- Takes the drive from a tiny motor to the axle gear of a solar toy.
- Motor shaft: 0.8 mm, plain, standing 2.9 mm out of the can's face. That face is the datum.
- Mating gear: 32 teeth, module 0.3, 20°, profile shift −0.4, tip diameter 9.96 mm, centre distance 6 mm. Its teeth lie 3.9 to 5.9 mm from the can and float 0.2 mm either way.
- Ratio 4:1.
- Room: 4 mm across round the shaft, up to 8 mm from the can.
- Torque 0.07 mN·m at up to 10,000 rpm, dry, at up to 60 °C. It must not slip on the shaft or rub the can.
- 200,000 a year.

The shaft ends 1 mm short of the gear, so the teeth have to stand beyond it. That suits them: with 8 teeth of module 0.3 the root is only 1.9 mm across, and a bore there would leave a wall of about 0.5 mm. The piece is therefore a 3.2 mm collar, 2.8 mm long, with a blind bore, followed by 3.3 mm of solid teeth. Set 0.3 mm off the can, they cover the gear with its float.

Acetal runs dry against the gear, and moulding forms teeth this small in one shot. A profile shift of +0.4 matches the gear and thickens the tooth at the pitch line from 0.47 to 0.56 mm. The tips are held to 3.1 mm.

Four ribs, 0.1 mm tight on the diameter, grip the shaft in a bore 2.6 mm deep. The flutes between them take what the ribs displace, so the collar isn't stretched all round.

The part in FreeCAD (millimetres):

```python
"""Pinion. z = 0 is the collar's open end, 0.3 off the can's face; +z points away from the can."""

import math
import FreeCAD as App
import Part
from FreeCAD import Vector

CRUSH, CRUSH_ROOM = 0.1, 0.15  # the pinion's bore has four ribs that are this tight, and flutes with this much room between them
LEAD = 0.3
MODULE = 0.3
PRESSURE_ANGLE = 20
SHIFT = 0.4
PINION_TEETH = 8
MOTOR_SHAFT_D = 0.8
MOTOR_SHAFT_L = 2.9
PINION_TIP_D, PINION_W, PINION_HUB_D, PINION_HUB_W, PINION_GAP = 3.1, 3.3, 3.2, 2.8, 0.3
ORIGIN, UP = Vector(0, 0, 0), Vector(0, 0, 1)


def polar(radius, degrees):
    return Vector(radius * math.cos(math.radians(degrees)), radius * math.sin(math.radians(degrees)), 0)


def slot(length, width):
    """A slot's face, centred, with its length along x."""
    r = width / 2
    x = length / 2 - r
    return Part.Face(Part.Wire([
        Part.LineSegment(Vector(-x, -r, 0), Vector(x, -r, 0)).toShape(),
        Part.Arc(Vector(x, -r, 0), Vector(x + r, 0, 0), Vector(x, r, 0)).toShape(),
        Part.LineSegment(Vector(x, r, 0), Vector(-x, r, 0)).toShape(),
        Part.Arc(Vector(-x, r, 0), Vector(-x - r, 0, 0), Vector(-x, -r, 0)).toShape(),
    ]))


def crush_socket(diameter, depth):
    """The room of a bore for a pressed peg of that diameter: four ribs grip it, and what they displace goes between them."""
    # the cylinder's seam is turned into a flute, so that each rib is one face
    room = Part.makeCylinder((diameter - CRUSH) / 2, depth).rotated(ORIGIN, UP, 45)
    flutes = [
        slot(diameter + CRUSH_ROOM, 0.4 * diameter).extrude(Vector(0, 0, depth)).rotated(ORIGIN, UP, angle)
        for angle in (45, 135)
    ]
    lead_in = Part.makeCone(diameter / 2 + LEAD, diameter / 2 - CRUSH, LEAD + CRUSH)
    return room.multiFuse(flutes).removeSplitter().fuse(lead_in).removeSplitter()


def tooth_outline(teeth, shift, tip_d, thinning):
    """An involute spur gear's face, one tooth on +x."""
    alpha = math.radians(PRESSURE_ANGLE)
    pitch_r = MODULE * teeth / 2
    base_r, root_r, tip_r = pitch_r * math.cos(alpha), pitch_r - MODULE * (1.25 - shift), tip_d / 2
    thickness = MODULE * (math.pi / 2 + 2 * shift * math.tan(alpha)) - thinning

    def half_angle(r):
        a = math.acos(min(base_r / r, 1))
        return math.degrees(thickness / (2 * pitch_r) + math.tan(alpha) - alpha - math.tan(a) + a)

    start_r, step = max(base_r, root_r + 0.05), 360 / teeth
    flank = [start_r, (start_r + tip_r) / 2, tip_r]
    foot = half_angle(start_r)
    edges = []
    for tooth in (k * step for k in range(teeth)):
        rising = [polar(r, tooth - half_angle(r)) for r in flank]
        falling = [polar(r, tooth + half_angle(r)) for r in reversed(flank)]
        edges += [
            Part.LineSegment(polar(root_r, tooth - foot), rising[0]).toShape(),
            Part.Arc(*rising).toShape(),
            Part.Arc(rising[-1], polar(tip_r, tooth), falling[0]).toShape(),
            Part.Arc(*falling).toShape(),
            Part.LineSegment(falling[-1], polar(root_r, tooth + foot)).toShape(),
            Part.Arc(*[polar(root_r, tooth + a) for a in (foot, step / 2, step - foot)]).toShape(),
        ]
    return Part.Face(Part.Wire(edges))


hub = Part.makeCylinder(PINION_HUB_D / 2, PINION_HUB_W)
gear = tooth_outline(PINION_TEETH, SHIFT, PINION_TIP_D, 0).extrude(Vector(0, 0, PINION_W))
gear = gear.rotated(ORIGIN, UP, 180 / PINION_TEETH).translated(Vector(0, 0, PINION_HUB_W))
pinion = hub.fuse(gear).removeSplitter()
pinion = pinion.cut(crush_socket(MOTOR_SHAFT_D, MOTOR_SHAFT_L - PINION_GAP))

result = pinion
Part.show(result)
```
